Three 3 mm square bamboo sticks meet at a bend in a toy car's frame, and this piece joins them. Their axes cross at one point: one rail runs level to the back, one runs forward and 30 degrees down, and a cross stick runs sideways with its flats square to the level rail. A child pushes the piece 20 mm or more along the cross stick, then pushes in the rails, and can pull all apart. The front end hangs from it with about 5 N mm when the car is lifted. Make 100,000 a year; the toolroom's mould slides run only along three axes at right angles.

I set the part symmetrically in the mould, each rail socket drooping by 15 degrees. A slide drawn straight out can then form a socket's floor and mouth, but the drooping roof would trap it. So a blade forms the roof from the side, through a 1.7 mm high window in one side wall. The price is a weaker wall there; roof and floor stay whole but for a relief slot in the roof.

Two ribs on the floor press the stick against the flat roof. The sockets are 8 mm deep in arms 6 mm square that reach 13 mm from the centre, so the rails end 5 mm short of it and clear the cross stick.

The cross tube is 7 mm across and 15 mm long. It is pushed far along its stick, so its ribs are only 2.5 mm long each side of the middle, and its round mouths help the stick in. Its relief slot runs upright in the mould while the bore leans by 15 degrees, so a slot straight through the middle would cut the crest off one of the two ribs above the stick and one of the two below. I therefore set the slot's upper half 0.4 mm toward the level rail's arm and its lower half 0.4 mm the other way; so it passes between the ribs, and all four grip. ABS gives the stiffness and lets the slotted walls spring.

CAD program (build123d, mm):

```python
"""Knee connector. The 150 degree connector: two rail sockets, and a tube along x for the cross stick."""

import math
from build123d import *

LEAD = 0.3  # lead-in of sockets
PLAY = 0.1  # of every rigid face in its hole or socket
DRAFT = 0.8
TAPER = math.tan(math.radians(DRAFT))
STICK = 3
SOCKET = STICK + PLAY
GRIP = 0.2  # by so much a socket's ribs bite into the bamboo
SOCKET_RIB_X, SOCKET_RIB_W = 0.8, 0.5  # place and width of the two ribs on a socket's floor; the cross tube has two more on its roof
SOCKET_GRIP = 6  # the ribs are no longer than a child can push a stick along
SOCKET_CORE = 2
TUBE = 6  # width of the square arm round a rail socket
SLOT_W = 1
BEND = 30  # of the 150 degree connector
KNEE_REACH, KNEE_TUBE_D, KNEE_TUBE_L, KNEE_CORNER = 13, 7, 15, 0.8
KNEE_SOCKET = 8  # depth
KNEE_FLARE, KNEE_WINDOW, KNEE_WINDOW_R = 2.2, 1.7, 0.6  # the depth at which a socket's roof begins; height and corner radius of its window
KNEE_SLOT, KNEE_TUBE_SLOT = (7.8, 7), 12
KNEE_TUBE_SHIFT = SOCKET / 2 * math.sin(math.radians(BEND / 2))  # sets each half of the cross tube's upright slot between the ribs of its leaning bore
KNEE_MOUTH, KNEE_MOUTH_DEEP = 4.8, 1  # round mouths of the cross tube
KNEE_TUBE_GRIP = 2.5  # short ribs each side of its middle, as it is pushed far along the stick


def polar(r, degrees):
    return r * math.cos(math.radians(degrees)), r * math.sin(math.radians(degrees))


def facing(origin, way, across=None):
    """A place whose z axis points that way, and its x axis across."""
    return Plane(origin, x_dir=across, z_dir=way).location


def turned(points):
    """The solid of a (radius, z) outline about z."""
    with BuildPart() as body:
        with BuildSketch(Plane.XZ):
            Polygon(*points, align=None)
        revolve(axis=Axis.Z)
    return body.part


def socket(depth, cored=0, grip=SOCKET_GRIP, roof_ribs=True):
    """A square socket for a stick, from z = 0 down: lead-in, draft, then a seat with ribs on its floor (-y) and roof. A thinner pin cores out what lies behind its shoulder."""
    seat, wall = max(depth - grip, 2 * LEAD), SOCKET / 2
    crest = wall - (PLAY + GRIP) / (2 if roof_ribs else 1)
    with BuildPart() as room:
        with BuildSketch(Plane.XZ) as section:
            Polygon((0, 0), (0, -depth), (wall, -depth), (wall, -seat), (wall + TAPER * (seat - LEAD), -LEAD), (wall + LEAD, 0), align=None)
            mirror(about=Plane.YZ)
        extrude(amount=SOCKET, both=True)
        with BuildSketch(Plane.YZ):
            add(section.sketch_local)
        extrude(amount=SOCKET, both=True, mode=Mode.INTERSECT)
        with BuildSketch(Plane.XY.offset(-seat)):
            with Locations((-SOCKET_RIB_X, 0), (SOCKET_RIB_X, 0)):
                Polygon((0, -crest), (-SOCKET_RIB_W, crest - SOCKET), (SOCKET_RIB_W, crest - SOCKET), align=None)
            if roof_ribs:
                mirror(about=Plane.XZ)
        extrude(amount=seat - depth, mode=Mode.SUBTRACT)
        with BuildSketch(Plane.YZ):  # the ribs' run-in
            Polygon((-wall, -seat), (PLAY - crest, -seat - 3 * LEAD), (crest - PLAY, -seat - 3 * LEAD), (wall, -seat), align=None)
        extrude(amount=wall, both=True)
        if cored:
            with BuildSketch(Plane.XY.offset(-depth)):
                Rectangle(SOCKET_CORE, SOCKET_CORE)
            extrude(amount=-cored, taper=DRAFT)
    return room.part


def knee_arms():
    """Places at the mouths of the 150 degree connector's two sockets, with y toward the roof."""
    return [Rot(0, 0, turn) * Rot(90 + BEND / 2, 0, 0) * Pos(0, 0, KNEE_REACH) for turn in (0, 180)]


def knee_point(depth, height):
    """(y, z) of a point at that depth in the socket at +y, and that height above its axis."""
    place = knee_arms()[1] * Pos(0, height, -depth)
    return place.position.Y, place.position.Z


def knee_socket():
    """A rail socket, from z = 0 down: two ribs on its floor press the stick against its flat roof, which flares at the mouth."""
    roof = STICK / 2
    with BuildPart() as room:
        with Locations((0, -PLAY / 2)):
            add(socket(KNEE_SOCKET, roof_ribs=False))
        with BuildSketch(Plane.YZ):
            Polygon((0, 0), (0, -KNEE_FLARE), (roof, -KNEE_FLARE), (roof + KNEE_FLARE * math.tan(math.radians(BEND / 2 + DRAFT)), 0), align=None)
        extrude(amount=SOCKET / 2 + PLAY, both=True)
    return room.part


def knee_windows(reach=TUBE):
    """A window in one side wall of each rail socket, through which a blade forms the roof"""
    roof, sill, start = STICK / 2, STICK / 2 - KNEE_WINDOW, KNEE_FLARE - KNEE_WINDOW_R
    with BuildPart() as windows:
        with BuildSketch(Plane.YZ.offset(SOCKET / 2)) as window:
            Polygon(knee_point(KNEE_SOCKET, sill), knee_point(start, sill), knee_point(start, roof), knee_point(KNEE_SOCKET, roof), align=None)
            fillet(window.vertices().sort_by(Axis.X)[-2:], KNEE_WINDOW_R)
            mirror(about=Plane.YZ)
        extrude(amount=reach, dir=(-1, 0, 0))
    return windows.part


def knee_ends():
    """Places at the ends of its cross tube, square to the upper rail."""
    return [Rot(-BEND / 2, 0, 0) * facing((side * KNEE_TUBE_L / 2, 0, 0), (side, 0, 0), (0, 1, 0)) for side in (-1, 1)]


def knee_bore():
    """Half of the cross tube's bore, from z = 0 down: a round mouth, then a socket."""
    with BuildPart() as bore:
        add(socket(KNEE_TUBE_L / 2, grip=KNEE_TUBE_GRIP))
        add(turned([(0, 0), (0, -2 * KNEE_MOUTH_DEEP), (STICK / 2, -2 * KNEE_MOUTH_DEEP), (KNEE_MOUTH / 2 - PLAY, -KNEE_MOUTH_DEEP), (KNEE_MOUTH / 2, 0)]))
    return bore.part


def knee_slots():
    """The relief slots in the sockets' roofs, down to the sockets' axes."""
    with BuildPart() as slots:
        with BuildSketch():
            with GridLocations(0, 2 * KNEE_SLOT[0], 1, 2):
                SlotOverall(KNEE_SLOT[1], SLOT_W, rotation=90)
        extrude(amount=KNEE_TUBE_D, both=True)
        with BuildSketch(Plane.YZ):
            Polygon((0, 0), polar(2 * KNEE_REACH, 180 + BEND / 2), (0, -KNEE_REACH), polar(2 * KNEE_REACH, -BEND / 2), align=None)
        extrude(amount=TUBE, both=True, mode=Mode.SUBTRACT)
    return slots.part


with BuildPart() as knee:
    Cylinder(KNEE_TUBE_D / 2, KNEE_TUBE_L, rotation=(0, 90, 0))
    for mouth in knee_arms():
        with BuildSketch(Plane(mouth)):
            RectangleRounded(TUBE, TUBE, KNEE_CORNER)
        extrude(amount=-KNEE_REACH)
    with Locations(*knee_arms()):
        add(knee_socket(), mode=Mode.SUBTRACT)
    add(knee_windows(), mode=Mode.SUBTRACT)
    with Locations(*knee_ends()):
        add(knee_bore(), mode=Mode.SUBTRACT)
    add(knee_slots(), mode=Mode.SUBTRACT)
    for side in (-1, 1):  # the slot's lower and upper half
        with BuildSketch():
            with Locations((0, side * KNEE_TUBE_SHIFT)):
                SlotOverall(KNEE_TUBE_SLOT, SLOT_W)
        extrude(amount=side * KNEE_TUBE_D, mode=Mode.SUBTRACT)

result = knee.part
```
